The upper outside panel of a cloth backpack carries a rotary control and a name badge, and would sag under them without support from behind. Measure along the panel from the control's axis. The control has a 7 mm threaded bush, with a 1.2 x 2.8 mm anti-turn tab 7.8 mm to its left, and is turned with 0.01 Nm. The badge, 93 x 28 mm, is centred 58 mm below; it is held through the cloth by four 8 mm magnets at ±7 mm across and ±6 mm along, which sit on a 26 x 22 x 1 mm steel bar glued on behind the support. The panel is 1 mm cloth, flat over its middle 24 mm and then curved back at a radius of 260 mm. It ends 34 mm above the axis, where it is 68 mm wide, and 93 mm below; its widest point is 134 mm. We make 20 packs a year.

A 1 mm PET sheet is stiff enough to keep the panel's shape, yet thin enough for the control's nut to clamp it together with the cloth. It is laser-cut flat, then warmed and curved over a form to the panel's 260 mm radius, and sewn in behind. 1 mm PET is too hard to rely on a needle to pierce it, so the thread goes through a row of 1.5 mm holes at 4 mm pitch, 2.5 mm in from the edge all round, cut by the laser with the outline.

The outline is about 105 mm long. It is 108 mm across at the badge, so the badge's whole width has backing, and narrows to 46 mm at the top. It stays inside the panel's edges, which leaves the cloth's seams soft. All corners are rounded.

The bush passes a 7.5 mm hole. The tab sits in a 3.2 mm hole beside it and takes 10 N mm / 7.8 mm = 1.3 N, which the sheet carries and loose cloth would not. Four 8.5 mm holes let the magnets pass through to the badge.

CAD program (CadQuery, mm):

```python
"""Yoke stiffener: the sheet behind the backpack's upper outside panel, the yoke.

It is drawn in place on the backpack: x across, y up from the backpack's bottom edge, z out from the wearer's back.
The yoke leans 22 degrees from y, and the control's axis meets it at y = 312.
"""

import math
import cadquery as cq

CLOTH = 1
YOKE_EDGE, YOKE_Z, YOKE_SLOPE = 227, 62, 22
YOKE_SECTION = [(44, 0, 260), (86, -10.5, 0)]
KNOB_Y = 312
POT_BUSH = 7
BADGE_Y = 258
POT_TAB = -7.8  # keeps the potentiometer from turning
BADGE_MAGNET = 8
BADGE_MAGNETS = [(x, y) for x in (-7, 7) for y in (-6, 6)]
STITCH_D, STITCH_PITCH, STITCH_IN = 1.5, 4, 2.5  # the holes by which it is sewn in, and how far they lie from the edge

LEAN, RISE = math.cos(math.radians(YOKE_SLOPE)), math.sin(math.radians(YOKE_SLOPE))
YOKE_PLANE = cq.Plane(origin=(0, YOKE_EDGE, YOKE_Z), xDir=(1, 0, 0), normal=(0, RISE, LEAN))

# The yoke is flat in the middle and bends back on both sides
(FOLD_X, _, FOLD_R), (SIDE_X, SIDE_Z, _) = YOKE_SECTION
FOLD = math.atan2(-SIDE_Z, SIDE_X - FOLD_X)
FLAT = FOLD_X - FOLD_R * math.tan(FOLD / 2)
BACK_R = FOLD_R - CLOTH


def both(half):
    """A symmetric outline from its right half."""
    return [*half, *[(-p[0], *p[1:]) for p in reversed(half)]]


def outline(points):
    """A polygon; a third number rounds that corner."""
    face = cq.Face.makeFromWires(cq.Wire.makePolygon([cq.Vector(x, y, 0) for x, y, _ in points], close=True))
    for x, y, radius in points:
        corner = min(face.Vertices(), key=lambda v: (v.Center() - cq.Vector(x, y, 0)).Length)
        face = face.fillet2D(radius, [corner])
    return face


def back_point(angle, side=1):
    """A point of the sheet's inner face, in the yoke's section, at an angle around the bend."""
    return (side * (FLAT + BACK_R * math.sin(angle)), BACK_R * math.cos(angle) - FOLD_R)


def cloth(points):
    """A flat-cut piece as it is folded: the yoke's inner face, trimmed by an outline and thickened outward."""
    section = cq.Plane(origin=(0, YOKE_EDGE, YOKE_Z), xDir=(1, 0, 0), normal=(0, -LEAN, RISE))
    end = back_point(FOLD)
    form = (
        cq.Workplane(section)
        .workplane(offset=20)
        .moveTo(-FLAT, -CLOTH)
        .lineTo(FLAT, -CLOTH)
        .threePointArc(back_point(FOLD / 2), end)
        .lineTo(end[0], -40)
        .lineTo(-end[0], -40)
        .lineTo(-end[0], end[1])
        .threePointArc(back_point(FOLD / 2, -1), (-FLAT, -CLOTH))
        .close()
        .extrude(-170)
    )
    prism = cq.Solid.extrudeLinear(outline(points), cq.Vector(0, 0, 100))
    back = form.intersect(cq.Workplane(obj=prism)).faces().filter(lambda f: f.normalAt().z > 0.5)
    first, *others = [face.thicken(CLOTH) for face in back.vals()]
    return cq.Workplane(obj=first.fuse(*others).clean())


def on_yoke(x, y, up=0):
    """The place on the yoke's outer face at height y, moved by x and up along the sheet."""
    return YOKE_PLANE.location * cq.Location((x, (y - YOKE_EDGE) / LEAN + up, 0))


def yoke_holes():
    return [
        (on_yoke(0, KNOB_Y), POT_BUSH + 0.5),
        (on_yoke(POT_TAB, KNOB_Y), 3.2),
        *[(on_yoke(x, BADGE_Y, y), BADGE_MAGNET + 0.5) for x, y in BADGE_MAGNETS],
    ]


def stitch_row(points):
    """Holes all round, inside the edge of an outline; they are spaced along the leaning sheet, and square to it."""
    edge = outline([(x, y / LEAN, r) for x, y, r in points]).outerWire()
    row = cq.Face.makeFromWires(edge.offset2D(-STITCH_IN)[0]).outerWire()
    count = round(row.Length() / STITCH_PITCH)
    holes = []
    for p in row.positions([k / count for k in range(count)]):
        angle = math.asin(max(abs(p.x) - FLAT, 0) / BACK_R)
        depth = back_point(angle)[1]
        along = (p.y * LEAN - YOKE_EDGE - depth * RISE) / LEAN
        turn = math.degrees(math.copysign(angle, p.x))
        place = cq.Location((p.x, along, depth)) * cq.Location((0, 0, 0), (0, 1, 0), turn)
        holes.append((YOKE_PLANE.location * place, STITCH_D))
    return holes


shape = both([(48, 243, 6), (55, 256, 10), (23, 340, 6)])

cutters = [
    cq.Solid.makeCylinder(d / 2, 4 * CLOTH, cq.Vector(0, 0, -2 * CLOTH)).moved(place)
    for place, d in yoke_holes() + stitch_row(shape)
]

result = cloth(shape).cut(cq.Workplane(obj=cq.Compound.makeCompound(cutters)))
```
